Between a thruster's turning propeller hub and the standing boss that holds its shaft seals there is a 2 mm gap, open to sea water, sand and fishing line. This piece fills most of that gap, and keeps the two metal faces apart if the hub is pushed back. The shaft through it is 9.95 mm across. The boss is 30 mm across with a bore mouth of 22.8 mm, and the hub's base is 46 mm across. It carries no load in normal running, is fitted by hand whenever the propeller goes on, and is needed 3,000 times a year.

It may rub on aluminium at either face, wet and without grease. Acetal slides well, hardly swells in water and can't corrode, so this is a loose acetal washer.

- It is 1.5 mm thick. That leaves 0.5 mm of the 2 mm gap, so it floats and isn't pinched.
- The outside is 24 mm, 0.6 mm beyond the bore's mouth all round, so it can't slip into the seal bore, and it covers the way to the seals.
- The bore is 10 mm, which goes over the 9.95 mm shaft by hand and leaves little room for grit. Both edges of the bore are chamfered by 0.3 mm, so it goes on either way round.

A ring this simple is turned and parted off from 25 mm rod; it doesn't repay a mould.

CAD program (FreeCAD, mm):

```python
"""Spacer."""

import FreeCAD as App
import Part
from FreeCAD import Vector

EDGE = 0.3
SPACER_D, SPACER_BORE, SPACER_T = 24, 10, 1.5  # a free washer, captive between hub and boss
outside = SPACER_D
bore = SPACER_BORE
length = SPACER_T
lead_in = EDGE

part = Part.makeCylinder(outside / 2, length)
part = part.cut(Part.makeCylinder(bore / 2, length + 2, Vector(0, 0, -1)))
if lead_in:
    rims = [e for e in part.Edges
            if isinstance(e.Curve, Part.Circle) and abs(e.Curve.Radius - bore / 2) < 1e-6]
    part = part.makeChamfer(lead_in, rims)

result = part
Part.show(result)
```
